- Holds a cable clip on the turntable of a small robotic arm, so that the leads rising through its centre can't pull on the wiring above.
- Datum: the turntable's axis at the disc's upper face; x and y lie in that face.
- The clip is a 12 mm nylon P-clip, 10 mm wide, with a hole for M4 placed 14 mm from the centre of the leads. It must hold the bundle upright on the axis, which puts its flat side at x = -7.2.
- The disc is 6 mm thick here and has two countersunk M3 holes from below, at x = -10.2, y = ±20. The heads are sunk 0.4 mm into its underside, as the spindle's flange lies against it, so M3 x 12 screws enter the post by 6.4 mm.
- Uprights stand at y = ±24.5, and a gear guard hangs 13.5 mm above the disc.
- Load: the light pull and twist of 18 leads as the disc turns ±153°.
- Dry room; five a year.

The leads pull only lightly, so a short piece of 6061 flat bar will do, sawn to length, drilled and tapped.

- **Section:** 6 mm thick and 12 mm high. The height backs the 10 mm clip with 1 mm to spare at each edge and stays 1.5 mm under the gear guard. The thickness offers eight turns of M4 thread, of which a short screw uses about five.
- **Length:** 46 mm, which leaves 1.5 mm to each upright and 3 mm of bar past the centre of each M3 thread.
- **Threads:** the M4 goes straight through at y = 14, halfway up, so that the bundle stands on the axis. The two M3 threads enter from below and end inside the bar. The nearer one keeps 2.5 mm of metal to the M4. Lying 40 mm apart, they stop the twist of the leads from turning the post.

The model, in build123d:

```python
"""Clip post. The origin is the middle of its underside, which lies at x = -10.2, y = 0 on the disc."""

from typing import NamedTuple
from build123d import *

UP = (0, 0, 1)
LEFT = (-1, 0, 0)
STANDS = (Align.CENTER, Align.CENTER, Align.MIN)
HANGS = (Align.CENTER, Align.CENTER, Align.MAX)
PITCH = {2: 0.4, 2.5: 0.45, 3: 0.5, 4: 0.7, 5: 0.8, 6: 1, 8: 1.25}


class Holes(NamedTuple):
    """Holes of one size. The depth is that of the full diameter, or of the thread."""
    at: list
    along: tuple
    d: float
    depth: float
    kind: str = "drilled"  # or "tapped", "reamed"
    blind: bool = False
    sink: float = 0
    fine: float = 0  # pitch, if not coarse

    @property
    def pitch(self):
        return self.fine or PITCH[self.d]

    @property
    def drill(self):
        return round(self.d - self.pitch, 2) if self.kind == "tapped" else round(self.d - 0.2, 1) if self.kind == "reamed" else self.d

    @property
    def drilled(self):
        return self.depth + (2 * self.pitch if self.kind == "tapped" else 0.6 if self.kind == "reamed" else 0)


def tapped(size, at, along, depth, fine=0):
    return Holes(at, along, size, depth, "tapped", fine=fine)


def blind(size, at, along, reach):
    """Tapped for a screw that enters by `reach`."""
    return Holes(at, along, size, round(reach + 1.5 * PITCH[size], 2), "tapped", True)


class PClip(NamedTuple):
    """reach: from its screw to the leads."""
    bore: float
    width: float
    reach: float
    hole: float

    @property
    def radius(self):
        return self.bore / 2 + P_CLIP_T


P_CLIP_T = 1.2
HARNESS_CLIP = PClip(12, 10, 14, 4.4)
CLIP_POST_T, CLIP_POST_H, CLIP_POST_L, CLIP_POST_SCREW = 6, 12, 46, 20
CLIP_POST_HEADS_UNDER = 0.4  # the spindle's flange lies under these heads
CLIP_POST_TAPS = [blind(3, [(0, side * CLIP_POST_SCREW, 0) for side in (1, -1)], UP, 6 + CLIP_POST_HEADS_UNDER),
                  tapped(4, [(CLIP_POST_T / 2, HARNESS_CLIP.reach, CLIP_POST_H / 2)], LEFT, CLIP_POST_T)]


def aim(point, z_dir, x_dir=None):
    return Plane(origin=point, x_dir=x_dir, z_dir=z_dir).location


def mouths(holes, lift=0):
    """Where the screws of these holes bear."""
    return [aim(p, -Vector(holes.along)) * Pos(0, 0, lift) for p in holes.at]


def drill(*groups):
    for holes in groups:
        with Locations(*mouths(holes)):
            Cylinder(holes.d / 2, holes.depth, align=HANGS, mode=Mode.SUBTRACT)
            if holes.blind:
                Cylinder(holes.drill / 2, holes.drilled, align=HANGS, mode=Mode.SUBTRACT)
                with Locations((0, 0, -holes.drilled)):
                    Cone(0, holes.drill / 2, 0.3 * holes.drill, align=HANGS, mode=Mode.SUBTRACT)
            if holes.sink:
                Cone(holes.d / 2, holes.sink / 2, (holes.sink - holes.d) / 2, align=HANGS, mode=Mode.SUBTRACT)


with BuildPart() as post:
    Box(CLIP_POST_T, CLIP_POST_L, CLIP_POST_H, align=STANDS)
    drill(*CLIP_POST_TAPS)

result = post.part
```
